At the tip of a lifting arm, a rope sheave runs on one bearing on a fixed 15 mm axle between two cheeks 63.5 mm apart. The axle has a shoulder on one side of the bearing. On the other side a loose spacer must hold the bearing in the middle.

1. The bearing is 15.9 mm wide, centred between the cheeks. Its inner ring is 21.4 mm across, and the outer ring, which turns, begins just outside that.
2. The sheave's hub surrounds the spacer with a 29 mm bore.
3. An M8 screw through the cheek into the axle's end clamps the spacer with up to 15 kN.
4. It slides over the axle by hand when the sheave is serviced. The workshop air can be damp; make 200 a year.

The length follows from centring the bearing: (63.5 − 15.9) / 2 = 23.8 mm. Both ends are faced square, because they pass the clamping force.

For the outside I take 20.64 mm bar as it comes. It stays within the 21.4 mm inner ring, so it can't rub on the turning outer ring, and it clears the sheave's bore by more than 4 mm. The bore is 15.5 mm, a loose fit on the axle, since the axle itself carries the rope's load.

That leaves 146 mm² of steel, and 114 mm² at the chamfered ends. At 15 kN the squeeze there is 131 MPa, which free-cutting steel takes easily. The part is only drilled, faced and given 0.5 mm outer chamfers, so a steel that cuts cleanly matters more than strength. Zinc plating keeps rust off.

The part in FreeCAD (millimetres):

```python
"""Axle sleeve."""

import FreeCAD as App
import Part
from FreeCAD import Vector

LEAD_IN = 0.5
BOOM_W = 63.5
PULLEY_B = 15.9
AXLE_D = 20.637
AXLE_SLEEVE_BORE = 15.5


def rims(part, *radii):
    """The circular edges of these radii on the part's two ends."""
    circles = [e for e in part.Edges if isinstance(e.Curve, Part.Circle)]
    return [e for e in circles if any(abs(e.Curve.Radius - r) < 0.01 for r in radii)]


length = (BOOM_W - PULLEY_B) / 2
sleeve = Part.makeCylinder(AXLE_D / 2, length)
sleeve = sleeve.cut(Part.makeCylinder(AXLE_SLEEVE_BORE / 2, length + 2, Vector(0, 0, -1)))
sleeve = sleeve.makeChamfer(LEAD_IN, rims(sleeve, AXLE_D / 2))

result = sleeve
Part.show(result)
```
